Along each side of a crane bridge runs a service walkway on cantilever brackets. Design the strip that joins the brackets to the girder. The girder's web is 6 mm thick and slightly cambered; the walkway is level. Fifteen brackets of 60 mm square tube stand at a pitch of 980 mm, the middle one at mid-span, with their top faces at the underside of the walkway plate. That plate's inner edge lies 5 mm from the web and needs support between the brackets. Below, the girder's flange juts out 15 mm from the web. It lies 60 mm under the walkway plate at mid-span and 13 mm lower at the ends. Inside the girder, a 6 mm cross plate is welded to the web behind each bracket. A person with tools, 1.5 kN, may stand at the outer end, 815 mm from the web. We make 12 bridges a year, with two walkways each; stock over 6 m can't be handled.

One person at the rail puts 1.5 x 0.815 = 1.2 kN m into a bracket. Over a 60 mm tube that is a pull of about 20 kN at the upper edge, too local for a bare 6 mm web. A continuous flat bar spreads it along the weld, but not far: the bar yields at 640 mm³ x 235 N/mm² = 0.15 kN m, which is reached when 20 kN is spread over about 120 mm. That is still too local for the web alone, so the cross plate behind it has to take the pull.

The bar is 60 mm deep, the same as the bracket, and at mid-span fills the height between flange and walkway. It is 8 mm thick: 3 mm more than the gap to the walkway plate, so the plate's edge rests on it, and 7 mm of flange stays free for the lower weld at mid-span. Toward the ends the flange drops away from the bar, and the upper weld has to hold the pull by itself while the lower edge presses on the web. The pull gathers at the cross plate, so only the weld over that plate and about seven web thicknesses counts: 6 + 7 x 6 = 48 mm. A 4 mm fillet, 2.8 mm in the throat, is loaded there with 20,000 / (2.8 x 48) = 149 N/mm². With a load factor of 1.5 that is 223 N/mm², under the 254 N/mm² that a fillet in mild steel bears when pulled across its length. It also fits the 5 mm gap beside the walkway plate.

Three lengths of 4,600 mm cover the 13,780 mm over the brackets. Each takes five, and the joints fall between brackets. Mild steel flat bar in a stock size needs only two saw cuts and no holes, and every length is the same.

The model, in CadQuery:

```python
"""Walkway ledger, drawn lying flat about its middle: length along x, depth along y, thickness along z. On the girder it stands on edge."""

import cadquery as cq

BRACKET_H = 60
LEDGER_L, LEDGER_W, LEDGER_T = 4600, BRACKET_H, 8  # under the inner edge of the walkway

result = cq.Workplane("XY").box(LEDGER_L, LEDGER_W, LEDGER_T)
```
